- Clamps an encoder's bushing onto its base, for good, without screws.
- Datum: shaft axis, board top (z = 0).
- Bushing flange: top at z 4.2, 11.8 x 11.5 mm. A 7 mm tube rises from it to z 11.2, so the part comes on from above.
- Collar on the flange: 8.2 mm across, 0.4 mm high, with 2.1 mm wide keys reaching y 4.7 and y -5.5. The bushing must not turn.
- Both housing parts are 11 mm wide in y over a length of 9.6 mm. Along these sides the flange's top edges are rounded 0.2 mm, and the outer edges of the base's seats are chamfered 0.12 mm.
- Base underside: four seats at z 0.5, from x ±2.4 to ±4.8, running in to y ±4.1. The board lies at z 0.
- Load: 98 N upward on the flange when a knob is pulled off.
- Damp air. 500,000 a year.

The clamp has to close after everything is inside, so it is a U of soft steel strip, DC01, 0.4 mm thick, with four straight feet that are folded under the base at assembly. Soft steel takes the 0.2 mm inside bend; tin plating protects it in damp air.

The top plate has an 8.4 mm window with notches for the keys, 0.1 mm clear all round. The rear notch stops short of the bend, while the front one runs through it. Reliefs beside the 8.8 mm skirts let them bend without tearing the plate.

Each foot is 1.6 mm wide and takes 24.5 N of the pull. At about 0.32 mm from the seat's edge that gives 24.5 x 0.32 / 0.043 mm³ = 182 MPa at the bend's surface. DC01 may yield from 140 MPa on, so in soft strip the surface can yield. For the foot to unfold, the whole section must yield, and that takes a steel weaker than 24.5 x 0.32 / 0.064 mm³ = 123 MPa. So the feet hold, but with only 14% in hand on the softest strip. Folded, the feet stay 0.1 mm above the board. Between them the skirt ends at z 0.65. A bead pressed 0.25 mm outward stiffens each skirt.

The model, in CadQuery:

```python
"""Frame."""

import cadquery as cq

PLAY = 0.1
BODY_W = 11.7
BODY_R = 0.8
WAIST_L, WAIST_W = 9.6, 11                                      # where the frame's skirts lie
FOOT_Z = 0.5
FLANGE_L, FLANGE_W, FLANGE_Z = 11.8, 11.5, 4.2
COLLAR_D = 8.2
KEY_W = 2.1
KEY_BACK = 4.7                                                  # rear key and notch stop short of the bend
FRAME_T, FRAME_R, SKIRT_L, SKIRT_Z, FOOT_W, FOOT_L = 0.4, 0.2, 8.8, 0.65, 1.6, 1.4
BEAD_L, BEAD_W, BEAD_H, BEAD_Z = 4.4, 0.8, 0.25, 2.1
UP = (True, True, False)


def rounded_bar(t):
    """Bar filling the inside of the folded strip, grown by t all round."""
    return (
        cq.Workplane("XY", origin=(0, 0, (FOOT_Z + FLANGE_Z) / 2))
        .box(SKIRT_L, WAIST_W + 2 * t, FLANGE_Z - FOOT_Z + 2 * t)
        .edges("|X")
        .fillet(FRAME_R + t)
    )


def collar(play):
    """The frame's window for the bushing's collar with its two keys."""
    plane = cq.Workplane("XY", origin=(0, 0, FLANGE_Z - FRAME_R))
    back, front = KEY_BACK + play, -WAIST_W / 2 - FRAME_T
    keys = (
        plane.center(0, (back + front) / 2)
        .rect(KEY_W + 2 * play, back - front)
        .extrude(FRAME_T + FRAME_R)
    )
    return plane.circle(COLLAR_D / 2 + play).extrude(FRAME_T + FRAME_R).union(keys)


def frame_plate():
    plane = cq.Workplane("XY", origin=(0, 0, FLANGE_Z))
    # bend reliefs
    reliefs = (
        plane.rarray(1, WAIST_W, 1, 2)
        .rect(WAIST_L, 2 * FRAME_R + FRAME_T)
        .extrude(FRAME_T)
    )
    return (
        plane.rect(FLANGE_L, FLANGE_W - 2 * PLAY)
        .extrude(FRAME_T)
        .edges("|Z")
        .fillet(BODY_R)
        .cut(reliefs)
        .union(plane.rect(SKIRT_L, WAIST_W - 2 * FRAME_R).extrude(FRAME_T))
    )


def bead(side, depth):
    """Stiffening bead rising outwards, at the given depth from the skirt's inner face."""
    outline = (
        cq.Sketch()
        .rect(BEAD_L + 2 * BEAD_H, BEAD_W + 2 * BEAD_H)
        .vertices()
        .fillet(2 * BEAD_H)
    )
    plane = cq.Plane((0, side * (WAIST_W / 2 + depth), BEAD_Z), (1, 0, 0), (0, side, 0))
    return cq.Workplane(plane).placeSketch(outline).extrude(BEAD_H, taper=45)


# folded strip, open between the feet
frame = (
    rounded_bar(FRAME_T)
    .cut(rounded_bar(0))
    .cut(cq.Workplane("XY").box(2 * SKIRT_L, WAIST_W + FRAME_T - 2 * FOOT_L, FOOT_Z, centered=UP))
    .cut(cq.Workplane("XY").box(SKIRT_L - 2 * FOOT_W, 2 * BODY_W, SKIRT_Z, centered=UP))
)
frame = frame.union(frame_plate()).cut(collar(PLAY))

for side in 1, -1:      # stiffening beads
    frame = frame.union(bead(side, FRAME_T)).cut(bead(side, 0))

result = frame.faces("<Y or >Y").edges().fillet(BEAD_H - 0.05)
```
